- Turning half of a small shear valve for liquids at up to 41 MPa; a quarter turn opens or shuts it.
- Runs on a lapped steel face with two 0.4 mm holes: one on the axis, one 0.9 mm out. Joined when open, apart when shut.
- Pressed from behind with 410 N by a flat steel collar, 13 mm across, 3.5 mm from the steel face.
- Two 2 mm pegs in the collar, 9 mm apart, stand out 2.8 mm and turn it. When open, their line lies square to the line through the two holes.
- Lies in a 17 mm bore.
- The drive gives 0.3 N m, so friction must stay well below that.
- Water, organic solvents, buffers. 1,800 a year.

The seat's size settles this part. Spread over the full 17 mm bore, 410 N is under 2 MPa and could never hold 41. On a raised seat 3.2 mm across, 8.0 mm², it is 51 MPa, and full line pressure under all of it lifts with only 330 N. The small radius also keeps friction near 0.14 N m at a coefficient of 0.3.

The groove takes 1.0 mm² of the seat, so the land that is left carries 58 MPa. Unfilled PEEK bears that and spares the lapped face. It is turned, and the seat is lapped last.

A 60 degree V groove, 0.4 mm deep and 0.46 mm wide, reaches 1.13 mm to both sides of the centre, so it covers the outer hole and the seal works either way round. Turned square, it leaves 0.47 mm of land to the outer hole. The seat stands 0.5 mm proud of a 16.9 mm disc, 3 mm thick. The pegs go into 2.05 mm holes and end 0.2 mm below the disc's front, clear of the steel.

The part in CadQuery (millimetres):

```python
"""Rotor seal. The groove in its small, lapped seat joins the steel face's two holes, or lies square to them; it works either way round. The steel face is at z = 32, the collar at z = 28.5."""

import math
import cadquery as cq

EDGE = 0.3  # broken edges and lead-ins
SLIP = 0.05
FACE_Z = 32
SEAL_POCKET = 17
SEAL_THICK, SEAL_PLAY, SEAT_D, SEAT_HIGH, PORT_RADIUS, GROOVE_DEEP, GROOVE_ANGLE = 3, 0.1, 3.2, 0.5, 0.9, 0.4, 60
PEG_D = 2
PEG_SPAN = 9
SPOOL_END = FACE_Z - SEAT_HIGH - SEAL_THICK

SEAL_PEGS = [(0, s * PEG_SPAN / 2) for s in (-1, 1)]
GROOVE_WIDE = 2 * GROOVE_DEEP * math.tan(math.radians(GROOVE_ANGLE / 2))

seal = (
    cq.Workplane("XY", origin=(0, 0, SPOOL_END))
    .circle((SEAL_POCKET - SEAL_PLAY) / 2)
    .extrude(SEAL_THICK)
    .faces("|Z")
    .edges()
    .chamfer(EDGE)
    .faces(">Z")
    .workplane(origin=(0, 0, 0))
    .circle(SEAT_D / 2)
    .extrude(SEAT_HIGH)
    .pushPoints(SEAL_PEGS)
    .hole(PEG_D + SLIP)
)

groove = (
    cq.Workplane("YZ")
    .polyline([(0, FACE_Z - GROOVE_DEEP), (GROOVE_WIDE / 2, FACE_Z), (-GROOVE_WIDE / 2, FACE_Z)])
    .close()
    .extrude(PORT_RADIUS, both=True)
)
groove_end = (
    cq.Workplane("YZ")
    .polyline([(0, FACE_Z - GROOVE_DEEP), (GROOVE_WIDE / 2, FACE_Z), (0, FACE_Z)])
    .close()
    .revolve(360, (0, 0), (0, 1))
)

seal = seal.cut(groove)
for s in (-1, 1):
    seal = seal.cut(groove_end.translate((s * PORT_RADIUS, 0, 0)))

result = seal
```
